A solar panel hangs above a field robot between two of these supports. The user tilts it by hand and it stays put by friction.

- Datum: the robot's middle plane, x = 0, and the top face of its upper rail, z = 0.
- The rail reaches out to x = 102. It offers M4 screw places at x = 82 and 92.
- The panel frame's side stands at x = 175, with a 1 mm friction washer on it. An M5 bolt comes out of the frame at z = 278 as the pivot; a second washer and a wing nut go on outside.
- The frame's underside lies 5.6 mm below the pivot when level.
- The panel must stop by itself between 45° and 55°, both ways.
- The panel weighs 1.89 kg, shared by two supports; jolts triple that downward.
- Sun and rain.
- 20 a year.

The support has to step out from the rail and then rise, so one strip with one bend does it. It is 19 mm wide, laser-cut from 3.04 mm S355 and powder coated. Its inner face stands at x = 176, against the washer.

The foot decides the steel. In a jolt it carries 1.89 × 9.81 × 3/2 = 28 N at 85 mm from the outer screw, or 2.4 N m. Across the 4.5 mm hole there that gives 106 MPa, less than a third of the yield stress. Two screws, 10 mm apart, keep the strip from turning on the rail.

The pivot hole is 5.5 mm. A tapped M4 hole 14 mm below it takes a cap screw, whose 7 mm head points at the panel. The frame's underside meets that head when cos a = (5.6 + 3.5)/14, at 49.5°, the same both ways. The top ends 10 mm above the pivot, rounded to 8 mm.

The part in FreeCAD (millimetres):

```python
"""Post. A post with its outrigger, which ends on the top rail; x counts from the rover's middle."""

import math

import FreeCAD as App
import Part
from FreeCAD import Vector

THICK = 3.04
CLEAR = {2.5: 2.9, 3: 3.4, 4: 4.5, 5: 5.5}
ANGLE = 25
RAIL_X = 102
TOP_Z = 400
PANEL_W = 350
PIVOT_Z, POST_W, POST_OVER = 678, 19, 10
STOP_DROP = 14
WASHER_T = 1
POST_SCREWS_X = (82, 92)
POST_IN = PANEL_W / 2 + WASHER_T


def bore(point, way, d, length):
    return Part.makeCylinder(d / 2, length, point, way)


def folded(start_x, x, top, t):
    """The section of a sheet along a middle line, bent at an inside radius of one thickness."""
    left, right = x - t / 2, x + t / 2
    bend = Vector(left - t, 0, 2 * t)
    middle = Vector(math.sqrt(0.5), 0, -math.sqrt(0.5))
    a = Vector(start_x, 0, 0)
    b = Vector(bend.x, 0, 0)
    c = Vector(right, 0, bend.z)
    d = Vector(right, 0, top)
    e = Vector(left, 0, top)
    f = Vector(left, 0, bend.z)
    g = Vector(bend.x, 0, t)
    h = Vector(start_x, 0, t)
    edges = [
        Part.LineSegment(a, b).toShape(),
        Part.Arc(b, bend + middle * (2 * t), c).toShape(),
        Part.LineSegment(c, d).toShape(),
        Part.LineSegment(d, e).toShape(),
        Part.LineSegment(e, f).toShape(),
        Part.Arc(f, bend + middle * t, g).toShape(),
        Part.LineSegment(g, h).toShape(),
        Part.LineSegment(h, a).toShape(),
    ]
    return Part.Face(Part.Wire(edges))


UP = Vector(0, 0, 1)
RIGHT = Vector(1, 0, 0)

x, top = POST_IN + THICK / 2, PIVOT_Z - TOP_Z + POST_OVER
section = folded(RAIL_X - ANGLE, x, top, THICK)
section.translate(Vector(0, -POST_W / 2, 0))
part = section.extrude(Vector(0, POST_W, 0))

side_edges = [e for e in part.Edges if abs(abs(e.CenterOfMass.y) - POST_W / 2) < 0.01]
part = part.makeFillet(8, [e for e in side_edges if abs(e.CenterOfMass.z - top) < 0.01])
side_edges = [e for e in part.Edges if abs(abs(e.CenterOfMass.y) - POST_W / 2) < 0.01]
part = part.makeFillet(2, [e for e in side_edges if abs(e.CenterOfMass.x - (RAIL_X - ANGLE)) < 0.01])

for screw_x in POST_SCREWS_X:
    part = part.cut(bore(Vector(screw_x, 0, 0), UP, CLEAR[4], THICK))
part = part.cut(bore(Vector(POST_IN, 0, PIVOT_Z - TOP_Z), RIGHT, CLEAR[5], THICK))
part = part.cut(bore(Vector(POST_IN, 0, PIVOT_Z - TOP_Z - STOP_DROP), RIGHT, 4, THICK))

result = part
Part.show(result)
```
